- A hand lever turns a cross shaft through 60 degrees to clamp a lathe's tailstock. This part keeps the shaft from sliding out toward the lever.
- Datum: the shaft's axis and the side face of the tailstock's body.
- The shaft's plain end is 18 mm across, in an 18 mm bore. It ends 0.2 mm proud of the face and has an M8 thread in its centre.
- Round the bore the face is machined flat, 46 mm across.
- The part turns with the shaft and rubs on that face.
- Load: a careless sideways pull on the lever, 300 N along the shaft.
- Oil, coolant splashes and fine chips.
- 300 a year.

An ordinary M8 washer is smaller than the 18 mm bore and would be drawn into it. This one is 28 mm across, so it overlaps the bore's edge by 5 mm all round. It also stays well inside the 46 mm machined face.

The 300 N spread over that overlap come to less than 1 N/mm², so strength does not set the size. The 4 mm thickness keeps it flat when the screw is tightened against the shaft's end. As the shaft stands 0.2 mm proud, the screw clamps the washer to the shaft and not to the body, and the lever stays free to turn.

The hole is 8.4 mm. The washer is turned and parted from C45 bar, its edges are broken 0.5 mm so that they do not scrape, and it is blackened.

The model, in OpenSCAD:

```openscad
// Eccentric washer. x runs along the shaft's axis, from the washer's outer face under the screw's head; the side face of the body is at x = 4.2.

$fn = 96;

inside = 8.4;
outside = 28;
width = 4;
ease = 0.5;

// A spacer or washer along x; ease chamfers its corners.
module make_ring(inside, outside, width, ease = 0) {
    r1 = inside / 2;
    r2 = outside / 2;
    rotate([0, 90, 0])
        rotate_extrude()
            polygon([
                [r1 + ease, 0],
                [r2 - ease, 0],
                [r2, ease],
                [r2, width - ease],
                [r2 - ease, width],
                [r1 + ease, width],
                [r1, width - ease],
                [r1, ease]
            ]);
}

make_ring(inside, outside, width, ease);
```
